A boom over a patient turns by hand on an upright steel shaft 34.6 mm in diameter, and has to stay where it is left. Three of these parts, one above the other, rub on the shaft and must together give 15 Nm of drag. Each slides in a radial hole of 10.3 mm whose wall begins 1.7 mm from the shaft, and disc springs 10 mm in diameter push it from behind with 950 N. The boom moves a few times an hour through half a turn, dry and indoors; 120 are needed a year.

Each pad owes 5 Nm, so the friction coefficient has to be 5 / (950 × 0.0173) = 0.3. Dry phenolic laminate on steel gives about that, and it doesn't score the shaft as a metal pad might.

A flat face would touch the round shaft along a line only. I hollow the face to the shaft's 17.3 mm radius, so the whole 10 mm disc bears: 950 N / 78 mm² = 12 MPa, which the laminate stands easily. The hollow also keeps the pad from turning in its hole.

At its middle the pad is 5 mm thick. Of that, 1.7 mm bridges the gap to the hole and 3.3 mm stays guided, so the shaft can't drag it askew.

It is turned from rod, with a 0.3 mm chamfer at the spring's end, and a ball mill cuts the hollow.

CAD program (OpenSCAD, mm):

```openscad
/* Swing pad. */

$fn = 96;

SPINDLE_WAIST = 34.6;
SWING_PAD = [10, 5, SPINDLE_WAIST];  // d, thick, shaft
CHAMFER = 0.3;

// A boss from z = -1 up to top, with its upper edge chamfered.
module boss(d, top) {
    rotate_extrude()
        polygon([
            [0, -1],
            [d / 2, -1],
            [d / 2, top - CHAMFER],
            [d / 2 - CHAMFER, top],
            [0, top]
        ]);
}

// Its face is hollowed to the shaft, which runs along x and touches it at the origin.
module brake_pad(d, thick, shaft) {
    difference() {
        boss(d, thick);
        translate([0, 0, -shaft / 2])
            rotate([0, 90, 0])
                cylinder(d = shaft, h = 2 * d, center = true, $fn = 360);
    }
}

brake_pad(SWING_PAD[0], SWING_PAD[1], SWING_PAD[2]);
```
